- Housing of an octal relay socket: carries the relay and keeps eight 240 V circuits apart. 500,000 a year; V-0 plastic if plastic.
- Datum: plug axis at the panel; x across the rail, y along it, z up.
- Plug seats at z 23.5: eight 2.36 mm pins, 11 long, on a 17.45 circle, first 22.5° from +x; post 7.8 x 14, key 2.2 wide to radius 5 at +x.
- Conductors: pads 8.6 wide, 0.6 thick, underside z 9.7; screws at x ±20.1, y ±4.85 and ±14.55, washers 7 square. Grips at the pins, 3.2 (x) by 5.05 (y) at their spread lips, reach z 21.6.
- Closing plate: z 3.8 to 5.4, 2.4 mm holes at x ±9, y ±15.5.
- Rail 35 ± 0.3 wide, lips' top at z 3.8; or M4 pan heads at y ±16.5.
- Latch through the -x end: 12.6 wide, z 0.2 to 2.65; its 3 mm spring presses there at z 2.55.
- Side moment from the relay: 2.25 N m.

Closed cells between eight live circuits ask for a deep, ribbed shape, so I mould it in glass-filled PBT, V-0, cored from below. Barriers about 1 mm thick run from the roof down to the closing plate.

The bays are 7.8 mm wide. Their walls overlap each 8.6 mm pad by 0.4 mm a side and hold it down. Inside the round boss the wall is only 0.85 mm: the outer grips' spread lips reach a radius of 11.7 mm, and this leaves them 0.2 mm.

The rail channel narrows with its draft from 35.4 mm at the feet to 35.32 at the seat, which only just admits the widest rail. Each M4 head has a recess, open at the side, with 0.2 mm to spare, and a foot under the screw carries its force to the panel.

Four 2.2 mm pegs pass through the plate and are heat staked to 3.4 mm heads, which saves screws. The opening for the latch leaves a tongue in the middle, where the spring bears. Two slots with bars take a hold-down clip.

The part in FreeCAD (millimetres):

```python
"""Socket body."""

import FreeCAD as App
import Part
from FreeCAD import Vector
from math import cos, degrees, radians, sin, tan

DRAFT = 0.6
PLAY = 0.2  # between pieces that only locate each other
SIDES = (1, -1)
PIN_CIRCLE = 17.45
PIN_HOLE = 2.5
POST_D = 7.8
KEY_W = 2.2
KEY_R = 5
PINS = {n: (PIN_CIRCLE / 2 * cos(radians(45 * n - 22.5)), PIN_CIRCLE / 2 * sin(radians(45 * n - 22.5))) for n in range(1, 9)}
SOCKET_X, SOCKET_Y, SOCKET_Z, WALL = 25.5, 20.1, 17, 1.4
CORNER_X, CORNER_OUT, SEAM_X = 23, 0.5, 10
BOSS_R, SEAT_Z = 12.8, 23.5
BOSS_T = 0.85  # the boss's wall stands clear of the grips' lips when the pins spread them
RAIL_X, RAIL_Z, RAIL_T = 17.7, 3.8, 1  # channel for the top-hat rail 35 x 7.5 (IEC 60715)
FOOT_X, FOOT_L = 7, 3.6
BAY_PITCH, BAY_W, BAY_X, LEDGE_X, SILL_W, SILL_Z = 9.7, 7.8, 13.7, 16.3, 6, 7.4
BAYS = [BAY_PITCH * (n - 1.5) for n in range(4)]
MOUNT_Y, MOUNT_D, MOUNT_W, MOUNT_Z = 16.5, 4.5, 8.4, 14.5  # for two M4 pan-head screws (ISO 7045), 33 apart
CLIP_X, CLIP_Y, CLIP_Z, CLIP_BAR_Z = (8.3, 13.3), 17.2, 9, 12.5  # slots for a hold-down clip
INNER_X, INNER_Y = SOCKET_X - WALL, BAYS[-1] + BAY_W / 2
PAD_Z, PAD_W, PAD_ROOT, STRIP_T, STRIP_R = 9.7, 8.6, 14.5, 0.6, 1.2  # a pad is wider than its bay, whose walls hold it down
GRIP_FLOOR = 2
GRIP_Y = GRIP_FLOOR / 2 + STRIP_R + STRIP_T
BARRIER_T, PLATE_Z, TRAY_Z = 1.1, 5.4, RAIL_Z - RAIL_T
PEG_D, PEG_HEAD_D, PEG_HEAD_H, PEGS = 2.2, 3.4, 0.7, [(x * 9, y * 15.5) for x in SIDES for y in SIDES]  # staked under the bottom plate
WING_Z = 1.4
ARM_Y = (5.3, 6.3)
LATCH_SPRING = {"wire": 0.4, "outer": 3, "active_coils": 5, "free_length": 7.1, "fitted_length": 5.7, "ends": "closed"}
GROOVE_Y = LATCH_SPRING["outer"] / 2 + 0.15


def both(half):
    """Corners on the +u side, then their mirror images."""
    return half + [(-u, v) for u, v in half[::-1]]


def polygon(points):
    """A flat face with these corners."""
    return Part.Face(Part.makePolygon(points + points[:1]))


def wall(line, width, radius, w, draft):
    """A wall along a middle line, with that inside radius at each bend; it narrows toward w[1]."""
    middle_r = radius + width / 2
    tip = width / 2 - abs(w[1] - w[0]) * tan(radians(draft))
    section = [(-width / 2, w[0]), (width / 2, w[0]), (tip, w[1]), (-tip, w[1])]
    points = [Vector(*p) for p in line]
    ways = [(b - a).normalize() for a, b in zip(points, points[1:])]
    pieces, start = [], points[0]
    for n, way in enumerate(ways):
        left = Vector(-way.y, way.x, 0)
        last = n == len(ways) - 1
        angle = 0 if last else way.getAngle(ways[n + 1])
        trim = middle_r * tan(angle / 2)
        end = points[n + 1] - way * trim
        pieces.append(polygon([start + left * u + Vector(0, 0, z) for u, z in section]).extrude(end - start))
        if not last:
            s = 1 if way.cross(ways[n + 1]).z > 0 else -1
            profile = polygon([end + left * u + Vector(0, 0, z) for u, z in section])
            pieces.append(profile.revolve(end + left * (s * middle_r), Vector(0, 0, s), degrees(angle)))
            start = points[n + 1] + ways[n + 1] * trim
    return pieces[0].fuse(pieces[1:])


def drafted(corners, w, draft=DRAFT):
    """A solid on convex corners (x, y, fillet radius), counter-clockwise; its sides lean inward toward w[1]."""
    points = [Vector(x, y, 0) for x, y, r in corners]
    ways = [(b - a).normalize() for a, b in zip(points, points[1:] + points[:1])]
    turns = [ways[n - 1].getAngle(ways[n]) for n in range(len(ways))]
    faces, levels = [], []
    for z, inset in ((w[0], 0), (w[1], abs(w[1] - w[0]) * tan(radians(draft)))):
        level = []
        for n, (x, y, r) in enumerate(corners):
            inward = (ways[n] - ways[n - 1]) * (1 / sin(turns[n]))
            corner = Vector(x, y, z) + inward * inset
            if r:
                trim = (r - inset) * tan(turns[n] / 2)
                middle = corner + inward * ((r - inset) * (1 - cos(turns[n] / 2)))
                level.append([corner - ways[n - 1] * trim, middle, corner + ways[n] * trim])
            else:
                level.append([corner])
        edges = []
        for here, there in zip(level, level[1:] + level[:1]):
            if len(here) == 3:
                edges.append(Part.Arc(*here).toShape())
            edges.append(Part.makeLine(here[-1], there[0]))
        faces.append(Part.Face(Part.Wire(edges)))
        levels.append(level)
    low, high = levels
    for n, turn in enumerate(turns):
        faces.append(polygon([low[n - 1][-1], low[n][0], high[n][0], high[n - 1][-1]]))
        if len(low[n]) == 3:
            centre = Part.Arc(*low[n]).toShape().Curve.Center
            faces.append(Part.makeLine(low[n][0], high[n][0]).revolve(centre, Vector(0, 0, 1), degrees(turn)))
    return Part.makeSolid(Part.Shell(faces))


def block(u, v, w, r=0, draft=DRAFT):
    """A drafted rib, pad or pocket; a single number stands for the same size to both sides."""
    (u0, u1), (v0, v1) = (sorted(s if isinstance(s, tuple) else (-s, s)) for s in (u, v))
    if draft and abs(w[1] - w[0]) > 3:
        return drafted([(u0, v0, r), (u1, v0, r), (u1, v1, r), (u0, v1, r)], w, draft)
    return Part.makeBox(u1 - u0, v1 - v0, abs(w[1] - w[0]), Vector(u0, v0, min(w)))


def peg(at, d, w, draft=0):
    """A round boss or hole from w[0] to w[1]; with draft it narrows toward w[1]."""
    length = abs(w[1] - w[0])
    base = Vector(at[0], at[1], min(w))
    if not draft:
        return Part.makeCylinder(d / 2, length, base)
    wide, narrow = d / 2, d / 2 - length * radians(draft)
    if w[1] > w[0]:
        return Part.makeCone(wide, narrow, length, base)
    return Part.makeCone(narrow, wide, length, base)


def on(side, *sizes):
    return tuple(side * size for size in sizes)


staked = True

ceiling, roof, strip = SOCKET_Z - WALL, SEAT_Z - WALL, PAD_Z + STRIP_T
(x1, y1), (x2, y2) = PINS[1], PINS[2]  # the stepped barrier runs between these pins' grips, and on under the partition
barrier = [((x1 + x2) / 2, y2 - y1), ((x1 + x2) / 2, 2 * y1), (x1 + 2.2, 2 * y1), (BAY_X - 0.5, BAY_PITCH), (SOCKET_X, BAY_PITCH)]
barrier = [(-x, y) for x, y in barrier[::-1]] + barrier

# the ends stand out a little at the corners
end_y = SOCKET_Y + CORNER_OUT
end_plan = [
    (CORNER_X, -end_y, 0),
    (SOCKET_X, -end_y, 0.4),
    (SOCKET_X, end_y, 0.4),
    (CORNER_X, end_y, 0),
    (CORNER_X - 2, end_y - 2, 0),
    (CORNER_X - 2, 2 - end_y, 0),
]
pieces = []
for z in (SOCKET_Z, 0):
    end = drafted(end_plan, (RAIL_Z, z))
    pieces += [block(CORNER_X, SOCKET_Y, (RAIL_Z, z)), end, end.mirror(Vector(0, 0, 0), Vector(1, 0, 0))]
body = pieces[0].fuse(pieces[1:])
for s in SIDES:
    bevel = [(s * (SOCKET_X - 1.9), SOCKET_Z + 0.5), (s * (SOCKET_X + 0.5), SOCKET_Z - 1.9), (s * (SOCKET_X + 0.5), SOCKET_Z + 0.5)]
    body = body.cut(polygon([Vector(x, -25, z) for x, z in bevel]).extrude(Vector(0, 50, 0)))
    body = body.cut(block(on(s, SEAM_X - 0.2, SEAM_X + 0.2), 25, (SOCKET_Z, SOCKET_Z - 0.2)))
    body = body.cut(block(on(s, FOOT_X + FOOT_L / 2, RAIL_X), 25, (0, RAIL_Z)))
body = body.cut(block(FOOT_X - FOOT_L / 2, 25, (0, RAIL_Z)))
boss = peg((0, 0), 2 * BOSS_R, (SOCKET_Z - 0.2, SEAT_Z), draft=DRAFT)
boss.rotate(Vector(0, 0, 0), Vector(0, 0, 1), 90)  # its seam edge falls in a mounting recess
body = body.fuse(boss)

# hollow underside: barriers down to the bottom plate give each conductor a closed cell, which locates its pad and its grip
hollow = block(INNER_X + 0.1, INNER_Y + 0.1, (0, strip))
for s in SIDES:  # it widens round the outer pads
    hollow = hollow.fuse(block(on(s, PAD_ROOT - 0.1, INNER_X + 0.1), BAYS[-1] + PAD_W / 2 + 0.2, (0, strip)))
hollow = hollow.fuse(block(BAY_X - WALL, INNER_Y - 0.05, (strip, ceiling)))
hollow = hollow.fuse(peg((0, 0), 2 * (BOSS_R - BOSS_T), (ceiling, roof), draft=DRAFT))
hollow = hollow.cut(peg((0, 0), POST_D + 2.8, (roof, PLATE_Z), draft=DRAFT))
hollow = hollow.cut(block((3, KEY_R + 1.35), KEY_W / 2 + 1.3, (roof, PLATE_Z)))
hollow = hollow.cut(block(SOCKET_X, BARRIER_T / 2, (roof, PLATE_Z), draft=0.5))
hollow = hollow.cut(block(BARRIER_T / 2, BOSS_R, (roof, PLATE_Z), draft=0.5))
stepped = wall(barrier, BARRIER_T, 0.2, (roof, PLATE_Z), draft=0.5)
hollow = hollow.cut(stepped).cut(stepped.mirror(Vector(0, 0, 0), Vector(0, 1, 0)))
for s in SIDES:
    hollow = hollow.cut(block(MOUNT_W / 2 + WALL, on(s, y2 + GRIP_Y, SOCKET_Y), (roof, MOUNT_Z - WALL), r=0.4))
body = body.cut(hollow)

for at in PEGS:
    body = body.fuse(peg(at, PEG_D + 1, (ceiling, PLATE_Z), draft=DRAFT))
    body = body.fuse(peg(at, PEG_D, (PLATE_Z, RAIL_Z - (0 if staked else PEG_HEAD_H * (PEG_HEAD_D / PEG_D) ** 2))))
    if staked:
        body = body.fuse(peg(at, PEG_HEAD_D, (RAIL_Z, RAIL_Z - PEG_HEAD_H)))

for s in SIDES:
    for y in BAYS:
        body = body.cut(block(on(s, BAY_X - 0.08, SOCKET_X + 2), (y - BAY_W / 2 - 0.08, y + BAY_W / 2 + 0.08), (SOCKET_Z, PAD_Z)))
        body = body.cut(block(on(s, INNER_X - 1, SOCKET_X + 2), (y - SILL_W / 2, y + SILL_W / 2), (PAD_Z, SILL_Z)))
    body = body.fuse(block(on(s, BAY_X - 0.3, LEDGE_X), INNER_Y + 0.3, (strip, strip + 1.2)))  # ledge that holds the conductors down
    # mounting hole in its recess
    body = body.fuse(block(MOUNT_D / 2 + WALL, on(s, y2 + GRIP_Y + 0.1, INNER_Y + 1), (MOUNT_Z - WALL, RAIL_Z), r=0.8))
    body = body.cut(block(MOUNT_W / 2 + 0.1, on(s, MOUNT_Y - MOUNT_W / 2 - 0.1, 25), (SEAT_Z, MOUNT_Z), r=0.6))
    body = body.fuse(
        block(MOUNT_D / 2 + WALL - 0.2, on(s, MOUNT_Y - MOUNT_D / 2 - WALL + 0.2, MOUNT_Y - 1), (RAIL_Z, 0), r=0.6)
    )  # foot under the screw
    for z, d in ((MOUNT_Z, MOUNT_D + 0.2), (0, MOUNT_D + 0.1)):
        body = body.cut(peg((0, s * MOUNT_Y), d, (z, RAIL_Z), draft=DRAFT))
    # clip slot with its bar
    body = body.fuse(block(on(s, CLIP_X[0] - 1.2, CLIP_X[1] + 0.3), on(s, CLIP_Y - 1.2, INNER_Y + 0.5), (ceiling, strip)))
    body = body.fuse(block(on(s, CLIP_X[0] - 1.1, CLIP_X[1] + 1.1), on(s, CLIP_Y - 1.1, INNER_Y + 0.5), (strip, CLIP_Z - 1.2)))
    body = body.cut(block(on(s, *CLIP_X), on(s, CLIP_Y, CLIP_Y + 1.2), (SOCKET_Z, CLIP_BAR_Z)))
    body = body.cut(block(on(s, *CLIP_X), on(s, SOCKET_Y - 0.7, 25), (SOCKET_Z, CLIP_BAR_Z)))
    body = body.cut(block(on(s, *CLIP_X), on(s, CLIP_Y, 25), (CLIP_BAR_Z, CLIP_Z), draft=0))

# gate for the latch, round a tongue that seats its spring
gate = both([(GROOVE_Y - PLAY, WING_Z - 0.15), (GROOVE_Y - PLAY, TRAY_Z), (ARM_Y[1] + 0.15, TRAY_Z), (ARM_Y[1] + 0.15, 0)])
body = body.cut(polygon([Vector(-SOCKET_X - 1, y, z) for y, z in gate]).extrude(Vector(SOCKET_X - INNER_X + 2, 0, 0)))

# octal face
body = body.cut(peg((0, 0), POST_D + 0.6, (SEAT_Z, PLATE_Z), draft=DRAFT))
body = body.cut(block((3, KEY_R + 0.35), KEY_W / 2 + 0.35, (SEAT_Z, PLATE_Z)))
for at in PINS.values():
    body = body.cut(peg(at, PIN_HOLE + 2 * PLAY, (SEAT_Z, roof)))

result = body.removeSplitter()
Part.show(result)
```
